In a mobile robot, each sprung drive wheel slides up and down between two of these supports, which hold a bar over it. Measure lengthwise from the axle, across from the line of the guide rods, and up from the base plate.

- The bar's underside lies at 130 mm. Two M6 screws come down through it at 108 mm, ±13.5 mm across, and reach 16.5 mm below it.
- The slider's end passes at 98 mm.
- The tyre's inner face is 40 mm across from the rods' line.
- The base plate is 10 mm thick and can be tapped. Two Ø4 dowels stand 5 mm out of it at 108 mm, ±4.5 mm across.
- Loads at the top: 800 N up, 400 N across, 80 N lengthwise.
- It is fitted from above, with the robot on its wheels.

The slider passes close on one side, so all fastening has to go on the other. I mill an L from 6061-T6 flat bar: a 16 × 45 mm upright, 130 mm high, with a foot 14 mm long and 10 mm thick that points away from the slider. The upright's inner face stands at 100 mm, 2 mm clear.

Two M6 screws go down through the foot, so nobody has to reach under the robot. Two Ø4.1 holes in its underside slip over the dowels and set position and angle.

The 45 mm width faces the larger side load: 400 N × 130 mm = 52 N m on a section modulus of 5,400 mm³ is about 10 MPa. The top has two M6 threads 19 mm deep, so the bar's screws engage for their full 16.5 mm.

The part in CadQuery (millimetres):

```python
"""Upright. Its foot points away from the slider, along +X.

The origin lies on the base plate's top, on the rods' line, in the middle of the upright's 16 mm: 108 mm from the axle.
"""

import cadquery as cq

PITCH = {2.5: 0.45, 3: 0.5, 4: 0.7, 5: 0.8, 6: 1.0, 8: 1.25, 10: 1.5}  # ISO metric coarse
TAP_DRILL = {2.5: 2.05, 3: 2.5, 4: 3.3, 5: 4.2, 6: 5.0, 8: 6.8, 10: 8.5}
CLEAR = {2.5: 2.9, 3: 3.4, 4: 4.5, 5: 5.5, 6: 6.6, 8: 9.0}
LEAD_IN = 0.5  # the chamfer at a bore's mouth
DOWEL_PITCH = 9
DOWEL_PROUD = 5
DOWEL_HOLE = 4.1
SIDES = (-1, 1)
GROUND_GAP, BASE_T = 30, 10
FLOOR = GROUND_GAP + BASE_T
POST_HOLES = 27
PORTAL_W = 45
PORTAL_TOP = 185
UPRIGHT_T = 16
UPRIGHT_FOOT = (14, 10)
BAR_T = 15
BAR_Z = PORTAL_TOP - BAR_T
UPWARD = (True, True, False)


def tapped(places, size, depth):
    """A blind thread, drilled two pitches deeper."""
    return places.cboreHole(TAP_DRILL[size], size, depth, depth + 2 * PITCH[size])


def dowel_hole(places):
    """A slip fit over a dowel, in the upright's underside."""
    return places.cskHole(DOWEL_HOLE, DOWEL_HOLE + 2 * LEAD_IN, 90, DOWEL_PROUD + 1)


POST_PAIR = [(0, side * POST_HOLES / 2) for side in SIDES]
DOWEL_PAIR = [(0, side * DOWEL_PITCH / 2) for side in SIDES]
FOOT_SCREW_X = (UPRIGHT_T + UPRIGHT_FOOT[0]) / 2

foot = (
    cq.Workplane("XY", origin=(FOOT_SCREW_X, 0, 0))
    .box(UPRIGHT_FOOT[0], PORTAL_W, UPRIGHT_FOOT[1], centered=UPWARD)
    .faces("<Z")
    .workplane(origin=(FOOT_SCREW_X, 0, 0))
    .pushPoints(POST_PAIR)
    .hole(CLEAR[6])
)
upright = cq.Workplane("XY").box(UPRIGHT_T, PORTAL_W, BAR_Z - FLOOR, centered=UPWARD).union(foot)
upright = tapped(upright.faces(">Z").workplane(origin=(0, 0, 0)).pushPoints(POST_PAIR), 6, 19)
upright = dowel_hole(upright.faces("<Z").workplane(origin=(0, 0, 0)).pushPoints(DOWEL_PAIR))

result = upright
```
